Part of a robot mower's cutting-height setting: it turns the rotation of a screw into the lift of the cutter's motor cup.

Datum: cutter axis and the cup's rim plane, z up, at mid travel.

- Cup: mouth radius 45, rim radius 48, four M4 threads at radius 52.5, at 45° to the axes.
- Screw: right-hand, six starts, lead 40. Core radius 33, crest 35; thread 4.4 wide at the root, 2.1 at the crest. Two opposite flats interrupt its thread.
- Two fixed 6 mm rods at radius 60, left and right, stop the turning.
- Travel ±20 mm. Fixed stop faces round the rods at z -29 and +26.
- Motor lead, 5 mm, leaves at the rear and must be held.
- Load: 12 N of weight. A knob forced with 4 N m against a stop gives 4 x 6.28 / 0.04 = 630 N.
- Dry inside; 20,000 a year.

A full internal thread would have to be unscrewed from its mould. Six short teeth, one for each start, do the same work. Each covers 48° of its 60°, so none lies over another, and the mould opens straight. For this the bore is narrowest at mid height, and widens from there by 1° both upward and downward. A single taper, widest at the bottom, would narrow by up to 0.1 mm above each tooth and drag on the upper half's core.

The teeth are 2 mm high and 4.6 mm wide at the root. When the screw's flats face two of them, four carry the 630 N: 157 N each on about 136 mm², or 1.2 MPa in shear. Glass-filled polypropylene takes that easily. Play of 0.3 mm keeps the thread free.

A 3 mm flange lies on the cup's rim, with a spigot 2 mm deep in its mouth and four lugs for the screws.

The two rod ears are 15 mm long, from z -9 to +6, so they guide well and their ends meet the stop faces exactly at ±20 mm. The holes are 6.4 mm at their narrowest. Two ribs tie each ear to the threaded sleeve.

The forced knob sets the size of the ears' arms. Against a stop each ear takes 315 N, 12 mm outside the flange's edge: 3,780 N mm. A plate of 9 x 3 mm with a 2 mm rib up to z +5.5 would have a section modulus of 15 mm³, which gives 250 MPa, and this plastic breaks at about 80. So each arm is 20 mm wide, with two 3 mm ribs, 10 mm apart, that stand up to z +11 from the sleeve to radius 55 and run on into the ear at z +5.5, to stay clear of the upper stop. That makes 157 mm³ at the flange's edge, and 24 MPa. Where the ribs step down, 5 mm from the rod's axis, 1,575 N mm on 42 mm³ give 38 MPa. At the sleeve, 22 mm from that axis, 6,930 N mm on 157 mm³ give 44 MPa, the most in the arm.

A slot at the rear, slightly tapered, grips the motor's lead. It is 4.3 to 4.5 mm wide, so that even a lead 0.2 mm under size is squeezed by 0.3 mm; in a slot of 4.8 to 5 mm that lead would be loose.

CAD program (CadQuery, mm):

```python
"""Nut ring, about the cutter's axis. x points forward and z up from the lawn: the cup's rim plane is at z = 134."""

import math
import cadquery as cq

WALL = 3  # flange and lugs
THIN = 2.5  # threaded sleeve
DRAFT = 1
PASS = {2.9: 3.3, 3.5: 4, 4: 4.5, 4.2: 4.8}  # holes that screws pass through
BLADE_LEAD_D = 5
LEAD = 40
STARTS = 6
SCREW_R = 33
THREAD_H = 2
THREAD_ROOT = 4.4
THREAD_CREST = 2.1
CUP_R = 47
CUP_Z = (70, 134)
CUP_WALL = 2
NUT_H, NUT_SCREW_R, NUT_PLAY, NUT_TOOTH = 12, 52.5, 0.3, 48  # a tooth of so many degrees for each start
ROD_R = 60
ROD_D = 6
ROD_PLAY = 0.4
EAR_Z = (125, 140)


def lean(height, angle=DRAFT):
    return abs(height) * math.tan(math.radians(angle))


def polar(r, angle):
    return r * math.cos(math.radians(angle)), r * math.sin(math.radians(angle))


def turned(profile, x=0):
    """A solid of revolution about the vertical axis at x, from its radii and heights."""
    return cq.Workplane("XZ", origin=(x, 0, 0)).polyline(profile).close().revolve(360, (0, 0, 0), (0, 1, 0))


def around(body, angle):
    return body.rotate((0, 0, 0), (0, 0, 1), angle)


def thread_piece(section, z, start, angle):
    """A length of right-hand thread: its section (radius, height), swept on from the angle start; it passes the height z at the angle 0."""
    steps = max(4, round(angle / 15))
    turns = [start + angle * k / steps for k in range(steps + 1)]
    wires = [cq.Wire.makePolygon([cq.Vector(*polar(r, a), z + dz + LEAD * a / 360) for r, dz in section], close=True) for a in turns]
    return cq.Workplane(obj=cq.Solid.makeLoft(wires))


def flank(width, r):
    """Half the width at the radius r of the screw's thread, were it this wide at its root."""
    return (width - (THREAD_ROOT - THREAD_CREST) * (r - SCREW_R) / THREAD_H) / 2


def make_ear(low, bore):
    """An ear for a rod, on the x axis."""
    ear = cq.Workplane("XY", origin=(ROD_R - 7, 0, low)).rect(16, 20).extrude(WALL, taper=DRAFT)
    for end, top in ((-5, low + NUT_H - 1), (-1, EAR_Z[1] - 0.5)):  # tall as far as the upper stop allows, then low into the ear
        height = top - low - 1
        grow = lean(height, 0.6)
        inner, outer = bore + 1, ROD_R + end
        ribs = (
            cq.Workplane("XY", origin=((inner + outer) / 2, 0, low + 1))
            .pushPoints([(0, -5), (0, 5)])
            .rect(outer - inner + 2 * grow, 3 + 2 * grow)
            .extrude(height, taper=0.6)
        )
        ear = ear.union(ribs)
    ear = ear.union(turned([(0, EAR_Z[0]), (5.3, EAR_Z[0]), (5.5, low), (5.35, EAR_Z[1]), (0, EAR_Z[1])], ROD_R))
    rod_r = (ROD_D + ROD_PLAY) / 2
    hole = [
        (0, EAR_Z[0]),
        (rod_r + lean(low - EAR_Z[0], 0.6), EAR_Z[0]),
        (rod_r, low),
        (rod_r + lean(EAR_Z[1] - low, 0.6), EAR_Z[1]),
        (0, EAR_Z[1]),
    ]
    return ear.cut(turned(hole, ROD_R))


def make_nut_ring():
    low, pitch, bore = CUP_Z[1], LEAD / STARTS, SCREW_R + THREAD_H + NUT_PLAY
    half = lambda x: pitch / 2 - flank(THREAD_ROOT, x) - NUT_PLAY / 2
    section = [(x, way * half(x)) for x, way in ((SCREW_R + NUT_PLAY, -1), (bore + 0.5, -1), (bore + 0.5, 1), (SCREW_R + NUT_PLAY, 1))]
    nut = turned([
        (bore + 0.1, low),
        (CUP_R - CUP_WALL - 2.2, low),
        (CUP_R - CUP_WALL - 2.1, low - 2),
        (CUP_R - CUP_WALL - 0.4, low - 2),
        (CUP_R - CUP_WALL - 0.2, low),
        (CUP_R + 1, low),
        (CUP_R + 0.9, low + WALL),
        (bore + THIN + 0.1, low + WALL),
        (bore + THIN - 0.1, low + NUT_H),
        (bore + 0.1, low + NUT_H),
        (bore, low + NUT_H / 2 + 0.5),
        (bore, low + NUT_H / 2 - 0.5),
    ])  # the bore widens both ways, for the mould's two cores

    tooth = thread_piece(section, low + NUT_H / 2, -NUT_TOOTH / 2, NUT_TOOTH)
    for k in range(STARTS):
        nut = nut.union(around(tooth, (180 + 360 * k) / STARTS))

    lug = (
        cq.Workplane("XY", origin=(NUT_SCREW_R - 2, 0, low))
        .placeSketch(cq.Sketch().rect(14, 10).vertices().fillet(4))
        .extrude(WALL, taper=DRAFT)
    )
    for angle in (45, 135, 225, 315):
        nut = nut.union(around(lug, angle))
    nut = nut.cut(
        cq.Workplane("XY", origin=(0, 0, low))
        .polarArray(NUT_SCREW_R, 45, 360, 4)
        .circle(PASS[4] / 2)
        .extrude(WALL)
    )

    ear = make_ear(low, bore)
    for angle in (90, 270):
        nut = nut.union(around(ear, angle))

    # grips the motor's lead
    slot = (
        cq.Workplane(cq.Plane((-bore - THIN - 7.3, 0, low + WALL + 1), (1, 0, 0), (0, 0, -1)))
        .placeSketch(cq.Sketch().rect(14, BLADE_LEAD_D - 0.5).vertices().fillet(2))
        .extrude(WALL + 4, taper=DRAFT)
    )
    return nut.cut(slot)


result = make_nut_ring()
```
